Guests should see an even band of coloured light, 11 mm wide, all round a robot's screen. This piece makes it.

Datum is the screen's centre. Behind the piece is a case with lips 460 x 780 mm over all, with M3 screws that come from the back and reach 6 mm into it: 224 mm to each side, at 0 and 300 mm up and down, and 384 mm above and below, at 0 and 125 mm to each side. In front, a black mask lies 10 mm ahead of the lips and covers everything but the outer 11 mm. The display, 415 x 722 mm, passes through the middle.

The light comes from a bought LED strip, 5 mm wide and 2 thick, that shines square to its face. Its lead arrives from inside, on the right, 82 mm up. No screw may show as a dark spot. Indoors; 300 a year.

To spread the light of single LEDs, the strip should not face the guest directly. It stands on edge in a groove in the back and shines outward, through 12 mm of opal acrylic, into the band that stays uncovered.

The frame is 466 x 786 mm, 10 thick and 19 wide, which leaves more than 6 mm round the display. It is routed from sheet; a moulding tool of this size would not pay at 300 a year. The groove is 4 mm wide and 7 deep, with a 3 mm wall inside it. One cut through that wall, 82 mm up on the right, passes the lead.

The twelve M3 threads are 7 mm deep, in holes drilled to 8.5 with flat floors. That leaves 1.5 mm of acrylic behind the lit face. The screws stand in the light's way, so whether they shade the band is to be tested. Between hole and groove there is also 1.5 mm, so these screws are tightened lightly.

The model, in CadQuery:

```python
"""Light rim, about the screen's centre: x points to the guest's right, y up and z to the guest; its back lies on the case's lips at z = 0."""

import cadquery as cq

RIM = (466, 786)
RIM_R = 25
RIM_T = 10
RIM_W = 19
RIM_THREAD = 7
RIM_INNER_R = 12
GROOVE_INSET = 12
GROOVE = (4, 7)
GROOVE_R = 15
LED_LEAD_Y = 82
HOUSING = (432, 752)
LIP_SCREW = 8
LIP_SCREWS_X = (-125, 0, 125)
LIP_SCREWS_Y = (-300, 0, 300)
PITCH = {3: 0.5, 4: 0.7, 5: 0.8, 6: 1, 8: 1.25}


def holes(places, d, depth):
    return cq.Workplane("XY").pushPoints(places).circle(d / 2).extrude(depth)


def tapped(places, d, depth):
    """Blind threads, drilled three pitches deeper."""
    return holes(places, d, depth).union(holes(places, d - PITCH[d], depth + 3 * PITCH[d]))


LIP_FIXINGS = ([(x, hand * (HOUSING[1] / 2 + LIP_SCREW)) for hand in (-1, 1) for x in LIP_SCREWS_X]
               + [(hand * (HOUSING[0] / 2 + LIP_SCREW), y) for hand in (-1, 1) for y in LIP_SCREWS_Y])


def rim_block(inset, r, depth):
    """The screen's outline, inset from its edge, as a block that stands on z = 0."""
    return (
        cq.Workplane("XY")
        .rect(RIM[0] - 2 * inset, RIM[1] - 2 * inset)
        .extrude(depth)
        .edges("|Z")
        .fillet(r)
    )


def groove_band(width, depth):
    """A band that stands on the inner wall of the rim's groove."""
    wall = GROOVE_INSET + GROOVE[0]
    return rim_block(wall - width, GROOVE_R + width, depth).cut(rim_block(wall, GROOVE_R, depth))


lead = (  # way for the strip's lead
    cq.Workplane("XY")
    .center(RIM[0] / 2 - RIM_W + 1, LED_LEAD_Y)
    .rect(2 * GROOVE[0], GROOVE[0])
    .extrude(GROOVE[1])
)

rim = (
    rim_block(0, RIM_R, RIM_T)
    .cut(rim_block(RIM_W, RIM_INNER_R, RIM_T))
    .cut(groove_band(*GROOVE))
    .cut(lead)
    .cut(tapped(LIP_FIXINGS, 3, RIM_THREAD))  # with flat floors, which keep a wall behind the lit face
)

result = rim
```
